An instrument cradle hangs under two titanium cross tubes, each 28 mm in diameter, and this hanger joins the two. With the tube's axis as datum, the cradle's M8 bolt passes 38 mm straight below, parallel to the tube, and the cradle's flat side lies against the hanger. The tube runs on through the cradle, in a notch 29 mm wide that clears it by 0.5 mm. Four share the load unevenly; the worst sees 270 N downward in a crane snatch. The hanger has to slide along the tube to its place before it is fixed for good. Seawater to 6,000 m; 32 a year.

A flat plate with two holes does the job, so it is laser-cut from 6 mm titanium grade 2, which can be welded to the tube without a second metal in the sea. The upper hole is 28.4 mm: 0.4 mm of play lets it slide along the tube, yet leaves a gap small enough to weld.

The outline is a 48 mm wide slot shape. It leaves 9.8 mm of metal round the tube and 8.5 mm below the 9 mm bolt hole. Loads are light: 270 / (8 × 6) = 5.6 MPa under the bolt. Both faces stay flat, one for the cradle and the other for the bolt's nut, and the round ends leave no corners to snag a line. The weld runs round the tube on the nut's side only, for a bead on the other side would foul the cradle's notch and hold the cradle off.

CAD program (CadQuery, mm):

```python
"""Saddle lug."""

import cadquery as cq

M8_CLEAR = 9
TUBE_D = 28
PLATE_T = 6
LUG_D, LUG_DROP = 48, 38

slot_mid = -LUG_DROP / 4 - 4

result = (
    cq.Workplane("XY")
    .center(0, slot_mid)
    .slot2D(2 * abs(slot_mid) + LUG_D, LUG_D, 90)
    .center(0, -slot_mid)
    .circle((TUBE_D + 0.4) / 2)
    .pushPoints([(0, -LUG_DROP)])
    .circle(M8_CLEAR / 2)
    .extrude(PLATE_T)
)
```
